All the forearm's load enters the elbow of our robot through one piece at the root of the tube. Peak bending there is 16 kN·m, reversing.

Measure x forward from the front face of the elbow's gear case. That face is 216 across with twelve M10 threads on a 184 circle, the first at 15°. In it is a 90 H7 bore, 58 deep; a ball bearing fills the bottom 13 mm and must be kept in. The forearm tube, 135 outside and 107 bore, starts at x=187, has a bevelled end and is steel.

A drive shaft runs through the middle, 63.5 in diameter, with a 70 seal track from x=-44 to -25. Grease in the gear case must not get past it into the forearm; the seal is 70 × 85 × 8. One per robot, 150 robots a year.

It must weld to a steel tube and take 16 kN·m, so I turn it from S355 and weld it before painting.

A 89.92 spigot fills the case's bore and ends 0.2 mm from the bearing, which keeps the bearing in place. Inside the spigot is an 85 seat that puts the seal on its track. Beyond it the bore is 80, then 98, well clear of the shaft.

The flange is 204 across and 20 thick. The worst screw sees 4 × 16,000 / (12 × 0.184) = 29 kN, under the 44 kN or so that an M10 of class 12.9 clamps with. Behind the screw heads the barrel is 162 across, which leaves them 3 mm.

From x=155, which leaves room for the screws and their key, the barrel swells to 200 to meet the tube's end flush. A 106.8 spigot, 15 long, centres the tube and backs the weld. The 162/98 section sees 44 MPa.

The weld needs that swelling because the bending reverses. With only the tube's 135/107 wall it would see 109 MPa each way, a swing of 219 MPa. A butt weld on a backing that stays in bears a swing of 71 MPa two million times, and so that one 2,000,000 × (71/219)³ = 68,000 times; at one full swing in ten seconds that is eight days. At 200/107 the weld sees 22 MPa each way, which it bears without end. It is 46 mm deep, so both pieces are preheated.

I ask the tube's designer to swell the tube's end to match: its bevel runs on out to 200, and the tube stays 200 across to x=240 and is back to 135 by x=305. Until the tube has that end, the sleeve isn't welded to it. The two swellings add 15 kg, which is 0.2 kN·m more at the shoulder when the arm leans right back. The shoulder's drive has next to nothing to spare there, so I ask its designer to make room for that.

CAD program (FreeCAD, mm):

```python
"""Root sleeve. z runs forward along the tube; the gear case's front face, x=0 in the brief, lies at z = 385."""

import math
import FreeCAD as App
import Part
from FreeCAD import Vector

EDGE_BREAK = 0.5
CLEARANCE = {10: 11}


def polar(radius, angle):
    return (radius * math.cos(math.radians(angle)), radius * math.sin(math.radians(angle)))


def ring(radius, count, first=0):
    return [polar(radius, first + 360 * k / count) for k in range(count)]


R_BEARING_WIDTH = 13
NOSE_FACE = 385
ROOT_BOLT_SIZE, ROOT_BOLT_HEAD = 10, 405
ROOT_BOLT_SPOTS = ring(92, 12, 15)
R_BEARING_AT = 327
SEAL_OUTSIDE, SEAL_WIDE, SEAL_AT = 85, 8, 344  # keeps the gear case's grease out of the forearm
WELD_D = 200  # the tube's end swells to match; its plain wall of 135/107 would soon crack at the weld

# each step: diameter, or first and last diameter, and the z where it ends
START = R_BEARING_AT + R_BEARING_WIDTH + 0.2
OUTSIDE = [(89.92, NOSE_FACE), (204, ROOT_BOLT_HEAD), (162, 540), (162, WELD_D, 552), (WELD_D, 572), (106.8, 587)]
INSIDE = [(SEAL_OUTSIDE, SEAL_AT + SEAL_WIDE), (80, 440), (98, 587)]


def contour(start, steps):
    points = []
    for *d, to in steps:
        points += [p for p in ((d[0] / 2, start), (d[-1] / 2, to)) if p not in points[-1:]]
        start = to
    return points


def turned_outline(start, outside, inside):
    """Points round the half section in the plane xz, outside first, with every square outer corner broken."""
    points = [Vector(r, 0, z) for r, z in contour(start, outside) + contour(start, inside)[::-1]]
    out = []
    for a, b, c in zip(points[-1:] + points, points, points[1:] + points[:1]):
        come, go = (b - a).normalize(), (c - b).normalize()
        if come.cross(go).y < -0.999:
            out += [b - come * EDGE_BREAK, b + go * EDGE_BREAK]
        else:
            out.append(b)
    return out


outline = turned_outline(START, OUTSIDE, INSIDE)
section = Part.Face(Part.makePolygon(outline + outline[:1]))
sleeve = section.revolve(Vector(0, 0, 0), Vector(0, 0, 1), 360)

holes = [
    Part.makeCylinder(CLEARANCE[ROOT_BOLT_SIZE] / 2, ROOT_BOLT_HEAD - NOSE_FACE + 2, Vector(x, y, NOSE_FACE - 1))
    for x, y in ROOT_BOLT_SPOTS
]

result = sleeve.cut(holes)
Part.show(result)
```
